Two wrist motors of a robot each drive a 32-tooth pulley at equal speed through an HTD 5M belt, 9 mm wide, at 100 mm between centres. This part sits on the motor's shaft, which is 11 mm across and 30 long with a 4 mm key that lies 9 to 27 mm from the motor's face, and the belt's middle runs 25.5 mm from that face. The part goes in through a 61 mm hole, already on its motor, and must be able to shift 2.5 mm to each side there to tension the belt. Peak torque is 4 N m at up to 4,000 rpm. It has to come off again for service. 1,200 a year.

Equal speed fixes 32 teeth and a pitch diameter of 50.9. The peak pull is 4 / 0.0255 = 157 N, so aluminium 7075-T6 is strong enough and keeps the spinning mass low.

The toothed rim is 11.5 wide for the 9 mm belt. A single flange, 55 across, stands on the motor's side. In the 61 mm hole it leaves 3 mm all round, just more than the tensioning travel. The other side is open, so the belt slips on.

The bore is 11.02, a sliding fit, with a broached 4 mm keyway. An M4 set screw presses on the key and stops the pulley from creeping. Its well opens in a tooth gap, where a key can reach it. No pressing is needed, and the pulley draws off by hand.

It is turned, toothed on the mill and broached.

CAD program (build123d, mm):

```python
"""Motor pulley. z rises from its end on the motor's side, which stands 18 from the motor's face."""

import math
from collections import namedtuple
from build123d import *

SLIP = 0.02
LEAD = 0.5
FIT_K5 = 0.008
FIT_M5 = 0.012
FIT_N7 = 0.01
SEAL_LEAD = 1.5
Thread = namedtuple("Thread", "pitch clear head cbore key")
M = {3: Thread(0.5, 3.4, 5.5, 6.5, 2.5), 4: Thread(0.7, 4.5, 7, 8, 3), 5: Thread(0.8, 5.5, 8.5, 10, 4), 6: Thread(1, 6.6, 10, 11, 5),
     8: Thread(1.25, 9, 13, 15, 6), 10: Thread(1.5, 11, 16, 18, 8), 12: Thread(1.75, 13.5, 18, 20, 10), 16: Thread(2, 18, 24, 36, 14)}
Motor = namedtuple("Motor", "body corner length flange t pilot pcd m shaft shaft_l key plug")
WRIST_MOTOR = Motor(76, 14, 142, 76, 8, 60, 75, 5, 11, 30, 4, 21)
BEARINGS = {"6800": (10, 19, 5), "6900": (10, 22, 6), "6001": (12, 28, 8), "6803": (17, 26, 5), "6903": (17, 30, 7), "6805": (25, 37, 7), "6807": (35, 47, 7), "6808": (40, 52, 7)}
WRIST_SQUEEZED = 1.6
CORD_GROOVE = 2.5
Snap = namedtuple("Snap", "seat groove t width")  # flat snap rings for bearings; the groove is 0.1 wider than the ring is thick
SNAP25 = Snap(25, 24, 1.2, 1.75)
SNAP26 = Snap(26, 26.8, 1.2, 1.5)
PITCH = 5
PULLEY_L = 15
REAR_TEETH = 32
CHEEK_TEETH = 22
PITCH_LINE, GROOVE_W, GROOVE_DEPTH, TEETH_Z = 0.57, 3.2, 2.2, (2.5, 14)
HUB_GRIP, HUB_RECESS = 19.5, 30  # only for a pulley whose hub carries a bearing: its length on its shaft, and the wider bore behind that, which clears a snap ring
IDLER_SHOULDER = 5.5
KEY_W = 3
KEY_SUNK = 1.5


def corners(points):
    """Each corner (x, y) or (x, y, radius) of an outline as its arc's start, middle and end."""
    out = []
    for k, p in enumerate(points):
        here, back, ahead = (Vector(*q[:2]) for q in (p, points[k - 1], points[(k + 1) % len(points)]))
        if len(p) < 3 or not p[2]:
            out.append((here, None, here))
            continue
        u, v = (back - here).normalized(), (ahead - here).normalized()
        half = math.acos(u.dot(v)) / 2
        leg = p[2] / math.tan(half)
        out.append((here + u * leg, here + (u + v).normalized() * (p[2] / math.sin(half) - p[2]), here + v * leg))
    return out


def outline(points):
    """A sketch of lines with rounded corners."""
    arcs = corners(points)
    with BuildSketch() as sketch:
        with BuildLine():
            for (a, mid, b), (c, _, _) in zip(arcs, arcs[1:] + arcs[:1]):
                if mid is not None:
                    ThreePointArc(a, mid, b)
                if (c - b).length > 1e-6:
                    Line(b, c)
        make_face()
    return sketch.face()


def oblong(x0, x1, y0, y1, r=0):
    return [(x0, y0, r), (x1, y0, r), (x1, y1, r), (x0, y1, r)]


def turned(profile, plane=Plane.XY, arc=360):
    """A profile (radius, height) revolved about a plane's normal."""
    with BuildPart() as body:
        revolve(Plane(plane.origin, x_dir=plane.x_dir, z_dir=-plane.y_dir) * outline(profile), Axis(plane.origin, plane.z_dir), arc)
    return body.part


def drawn(points, plane, height, taper=0):
    """An outline extruded from a plane; a negative height goes under it."""
    with BuildPart() as body:
        face = plane * outline(points)
        extrude(face if face.normal_at().dot(plane.z_dir) * height > 0 else -face, abs(height), taper=taper)
    return body.part


def radial(plane, r, angle, along):
    """A plane that looks outward from the axis of another."""
    way = plane.x_dir * math.cos(math.radians(angle)) + plane.y_dir * math.sin(math.radians(angle))
    return Plane(plane.origin + way * r + plane.z_dir * along, x_dir=plane.z_dir, z_dir=way)


Flat = namedtuple("Flat", "name plane shape above", defaults=[3])  # shape: a diameter or an outline
Seat = namedtuple("Seat", "name plane steps fits", defaults=[()])  # steps: diameter and depth; fits: the H7 diameters
Sunk = namedtuple("Sunk", "name plane points d above")  # a counterbore or spot face, whose floor is the plane
Reamed = namedtuple("Reamed", "name plane points d depth chips", defaults=[0.8])  # chips: how much deeper the drill goes
Tapped = namedtuple("Tapped", "name plane points m depth drill pitch", defaults=[0, 0])
Notch = namedtuple("Notch", "name plane length depth")  # a vee of 90 degrees along the plane's x
Mouth = namedtuple("Mouth", "name plane d")  # the lead-in of 30 degrees to a bore that an O-ring enters
Gland = namedtuple("Gland", "name plane d")  # an O-ring's groove in a face; d is its middle
MOUTH_W = SEAL_LEAD * math.tan(math.radians(30))


def pitch_of(hole):
    return hole.pitch or M[hole.m].pitch


def tap_drill(hole):
    """Diameter and depth of a thread's core hole."""
    return round(hole.m - pitch_of(hole) + 1e-6, 1), hole.drill or hole.depth + 3 * pitch_of(hole)


def ream_drill(hole):
    return round(hole.d - 0.2, 1), hole.depth + hole.chips


def drill_point(d):
    return d / 2 / math.tan(math.radians(59))


def cutters(features):
    out = []
    for f in features:
        if isinstance(f, Flat):
            out.append(drawn(f.shape, f.plane, f.above) if isinstance(f.shape, list) else turned(oblong(0, f.shape / 2, 0, f.above), f.plane))
            continue
        if isinstance(f, Notch):
            out.append(f.plane.location * drawn([(0, -f.depth), (f.depth + 1, 1), (-f.depth - 1, 1)], Plane.YZ.offset(-f.length / 2), f.length))
            continue
        if isinstance(f, Mouth):
            out.append(turned([(0, 0), (f.d / 2 + MOUTH_W, 0), (f.d / 2 - MOUTH_W, -2 * SEAL_LEAD), (0, -2 * SEAL_LEAD)], f.plane))
            continue
        if isinstance(f, Gland):
            out.append(turned(oblong((f.d - CORD_GROOVE) / 2, (f.d + CORD_GROOVE) / 2, -WRIST_SQUEEZED, 0), f.plane))
            continue
        if isinstance(f, Seat):
            profile, top = [(0, 0)], 0
            for d, depth in f.steps:
                profile += ([(d / 2 + LEAD, -top), (d / 2, -top - LEAD)] if d in f.fits else [(d / 2, -top)]) + [(d / 2, -depth)]
                top = depth
            out.append(turned(profile + [(0, -top)], f.plane))
            continue
        if isinstance(f, (Tapped, Reamed)):
            size, (d, depth) = (f.m, tap_drill(f)) if isinstance(f, Tapped) else (f.d, ream_drill(f))
            profile = [(0, 0), (size / 2, 0), (size / 2, -f.depth), (d / 2, -f.depth), (d / 2, -depth), (0, -depth - drill_point(d))]
        else:
            profile = oblong(0, f.d / 2, 0, f.above) if isinstance(f, Sunk) else oblong(0, f.d / 2, -f.depth, 0)
        hole = turned(profile).solid()
        out += [f.plane.location * Pos(*point) * hole for point in f.points]
    return out


CENTRE = [(0, 0)]
Round = namedtuple("Round", "outside bore holes", defaults=[(), ()])


def stepped(start, *steps, way=-1, lead=LEAD):
    """A contour of (diameter, up to) steps with a chamfer on each exposed corner; way 1 for a bore."""
    points, z = [], start
    for k, (d, end) in enumerate(steps):
        before, after = (steps[i][0] if 0 <= i < len(steps) else d + way * 10 for i in (k - 1, k + 1))
        points += [(d + 2 * way * lead, z), (d, z + lead)] if d and (before - d) * way > 3 * lead else [(d, z)]
        points += [(d, end - lead), (d + 2 * way * lead, end)] if d and (after - d) * way > 3 * lead else [(d, end)]
        z = end
    return points


def bored(start, *steps, lead=LEAD):
    return stepped(start, *steps, way=1, lead=lead)


Groove = namedtuple("Groove", "d floor z w")


def snap_groove(ring, d, z, side):
    """The groove for a ring that lies on that side of the bearing's face at z."""
    w = round(ring.t + 0.1, 1)
    return Groove(d, ring.groove, z if side > 0 else z - w, w)


def grooved(contour, g):
    return [p for p in contour if p[1] < g.z] + [(g.d, g.z), (g.floor, g.z), (g.floor, g.z + g.w), (g.d, g.z + g.w)] + [p for p in contour if p[1] > g.z]


def round_piece(shape):
    bore = shape.bore or [(0, shape.outside[0][1]), (0, shape.outside[-1][1])]
    with BuildPart() as piece:
        with BuildSketch(Plane.XZ):
            add(outline([(d / 2, z) for d, z in [*shape.outside, *reversed(bore)]]))
        revolve(axis=Axis.Z)
        if shape.holes:
            add(cutters(shape.holes), mode=Mode.SUBTRACT)
    return piece.part


def hub_key_top(bore):
    return bore / 2 + 1.8


def broached(body, bore, w=KEY_W):
    with BuildPart() as hub:
        add(body)
        Box(hub_key_top(bore), w, 200, align=(Align.MIN, Align.CENTER, Align.CENTER), mode=Mode.SUBTRACT)
    return hub.part


Pulley = namedtuple("Pulley", "teeth bore key screw bearing", defaults=[0, None])  # screw: the set screw's length; bearing: the one that its hub carries
PULLEYS = {"motor": Pulley(REAR_TEETH, WRIST_MOTOR.shaft + SLIP, WRIST_MOTOR.key, 8), "a4": Pulley(REAR_TEETH, 35 + SLIP, KEY_W), "a5": Pulley(REAR_TEETH, SNAP25.seat + SLIP, KEY_W, bearing="6807"),
           "sleeve": Pulley(CHEEK_TEETH, 17 + FIT_M5 + SLIP, KEY_W, 4), "shaft": Pulley(CHEEK_TEETH, 8 + SLIP, KEY_W, 8), "idler": Pulley(CHEEK_TEETH, 26 - FIT_N7, 0)}
IDLER_PULLEY_GROOVE = snap_groove(SNAP26, PULLEYS["idler"].bore, IDLER_SHOULDER + BEARINGS["6803"][2], 1)


def pitch_radius(teeth):
    return teeth * PITCH / (2 * math.pi)


def pulley_screw(size):
    """The top of the set screw that bears on a pulley's key."""
    return radial(Plane.XY, round(size.bore) / 2 + KEY_W - KEY_SUNK + size.screw, 0, PULLEY_L / 2)


def pulley_blank(size):
    d, hub, mouth = 2 * (pitch_radius(size.teeth) - PITCH_LINE), round(size.bore) + (5 if size.key else 3), pulley_screw(size).offset(0.5)
    holes = [Sunk("Set screw's well", mouth, CENTRE, 5, math.ceil(d / 2 - mouth.origin.X)), Tapped("Set screw", mouth, CENTRE, 4, size.screw + 4)] if size.screw else []
    bore = bored(0, (size.bore, PULLEY_L), lead=0.3) if size.key else grooved(bored(0, (round(size.bore) - 2, IDLER_SHOULDER), (size.bore, PULLEY_L), lead=0.3), IDLER_PULLEY_GROOVE)
    rim = [(hub, 0), (hub, 1), (round(d + 5), 1), (round(d + 5), TEETH_Z[0]), (d, TEETH_Z[0]), (d, TEETH_Z[1])]
    if size.bearing:
        seat, _, w = BEARINGS[size.bearing]
        journal = [(seat + 3, TEETH_Z[1]), (seat + 3, PULLEY_L), (seat + FIT_K5, PULLEY_L), *stepped(PULLEY_L, (seat + FIT_K5, PULLEY_L + w))[2:]]
        return Round(rim + journal, bored(0, (size.bore, HUB_GRIP), (HUB_RECESS, PULLEY_L + w), lead=0.3))
    return Round(rim + [(hub, TEETH_Z[1]), (hub, PULLEY_L)], bore, holes)


def groove_centre(teeth):
    return pitch_radius(teeth) - PITCH_LINE - GROOVE_DEPTH + GROOVE_W / 2


size = PULLEYS["motor"]

with BuildPart() as wheel:
    add(round_piece(pulley_blank(size)))
    with BuildSketch(Plane.XY.offset(TEETH_Z[0])):
        with PolarLocations(groove_centre(size.teeth) + 2, size.teeth, 90):
            SlotCenterToCenter(4, GROOVE_W)
    extrude(amount=PULLEY_L, mode=Mode.SUBTRACT)

result = broached(wheel.part, size.bore, size.key) if size.key else wheel.part
```
